The rotor of a small drone motor needs a top that joins its magnet ring to shaft and propeller. Heights are from the motor's mounting face. The shaft's seat is Ø5.025 from 14.8 to 17.5 mm, above a Ø7 collar. The steel ring is Ø20 outside and Ø18.4 inside, with its upper face at 14.2 mm. Twelve magnets 3.6 mm wide must be spaced evenly round its bore, with their tops at 12.7 mm. Inside, the fixed stator is Ø15 up to 12.7 mm and its coils reach 14.2 mm; they shed about 10 W and need air for cooling. A plastic propeller hub, Ø13, is clamped on top at 17.5 mm and mustn't slip at 79 mN·m. Speed is 40,000 rpm, and 2,000 are made a year.

Low mass and true running at 40,000 rpm call for 7075-T6. The spigot, recess and bore are turned in one chucking, so ring and shaft share an axis.

The Ø5 bore presses onto the shaft with 0.025 mm of interference, down to the collar. The spigot, Ø18.47, presses into the steel ring with 0.07 mm. Twelve slots in its end, 3.66 mm wide and 0.8 mm deep, space the magnets while their glue sets. Its Ø16.8 bore clears the stator by 0.9 mm, and the web's underside clears the coils by 0.6 mm.

Six windows let air through to the coils and leave spokes 1.4 mm wide. At peak torque each carries 79 / 5.4 / 6 = 2.4 N, under 15 MPa even as a plain cantilever.

The propeller's seat is Ø10, with twelve V-grooves 0.2 mm deep whose edges grip the plastic hub.

The model, in CadQuery:

```python
"""Bell."""

import cadquery as cq

MOTOR_D = 20
STATOR_Z = 5.7
STATOR_H = 7
POLES = 12
MAGNET_W = 3.6
MAGNET_SLOT_W, MAGNET_SLOT_DEPTH = MAGNET_W + 0.06, 0.8        # in the bell's spigot, which space the magnets
FLUX_ID = 18.4
FLUX_TOP = 14.2
SPIGOT_D, SPIGOT_BORE, SPIGOT_Z = FLUX_ID + 0.07, 16.8, STATOR_Z + STATOR_H - MAGNET_SLOT_DEPTH
BELL_UNDER, BELL_RIM, BELL_EDGE, BELL_CROWN, SEAT_Z, SEAT_D = 14.8, 16.1, 0.7, 16.7, 17.5, 10
SPOKES, SPOKE_W, VENT_ID, VENT_OD, VENT_R = 6, 1.4, 10.8, 16.4, 0.9
SERRATIONS, SERRATION_DEPTH = 12, 0.2
PROP_SHAFT = 5
LEAD_IN = 0.3


def turned(profile):
    """A solid of revolution about z from (radius, z) corners."""
    return cq.Workplane("XZ").polyline(profile).close().revolve(360, (0, 0, 0), (0, 1, 0))


SEAT_LEAD = 0.15
BELL_TOP = [(SEAT_D / 2, SEAT_Z), (SEAT_D / 2, BELL_CROWN), (MOTOR_D / 2 - BELL_EDGE, BELL_RIM), (MOTOR_D / 2, BELL_RIM - BELL_EDGE)]


def make_vents():
    """The windows of the bell, between the spokes."""
    height = SEAT_Z - BELL_UNDER
    return (
        cq.Workplane("XY", origin=(0, 0, BELL_UNDER))
        .circle(VENT_OD / 2)
        .circle(VENT_ID / 2)
        .extrude(height)
        .polarArray((VENT_ID + VENT_OD) / 4, 0, 360, SPOKES)
        .rect(MOTOR_D / 4, SPOKE_W)
        .cutBlind(height)
        .edges("|Z")
        .fillet(VENT_R)
    )


def make_bell():
    bore = PROP_SHAFT / 2
    blank = turned([(bore, SEAT_Z), *BELL_TOP, (MOTOR_D / 2, FLUX_TOP), (SPIGOT_D / 2, FLUX_TOP), (SPIGOT_D / 2, SPIGOT_Z + LEAD_IN), (SPIGOT_D / 2 - SEAT_LEAD, SPIGOT_Z),
                    (SPIGOT_BORE / 2, SPIGOT_Z), (SPIGOT_BORE / 2, BELL_UNDER), (bore + LEAD_IN, BELL_UNDER), (bore, BELL_UNDER + LEAD_IN)])
    magnet_slots = (
        cq.Workplane("XY", origin=(0, 0, SPIGOT_Z))
        .polarArray(SPIGOT_D / 2, 0, 360, POLES)
        .rect(MAGNET_SLOT_W, MAGNET_SLOT_W)
        .extrude(MAGNET_SLOT_DEPTH)
    )
    bell = blank.cut(make_vents()).cut(magnet_slots)
    groove = cq.Workplane("YZ", origin=(1, 0, SEAT_Z)).polygon(4, 2 * SERRATION_DEPTH).extrude(SEAT_D / 2)
    for k in range(SERRATIONS):  # grooves that grip the propeller's hub
        bell = bell.cut(groove.rotate((0, 0, 0), (0, 0, 1), 360 * k / SERRATIONS))
    return bell


result = make_bell()
```
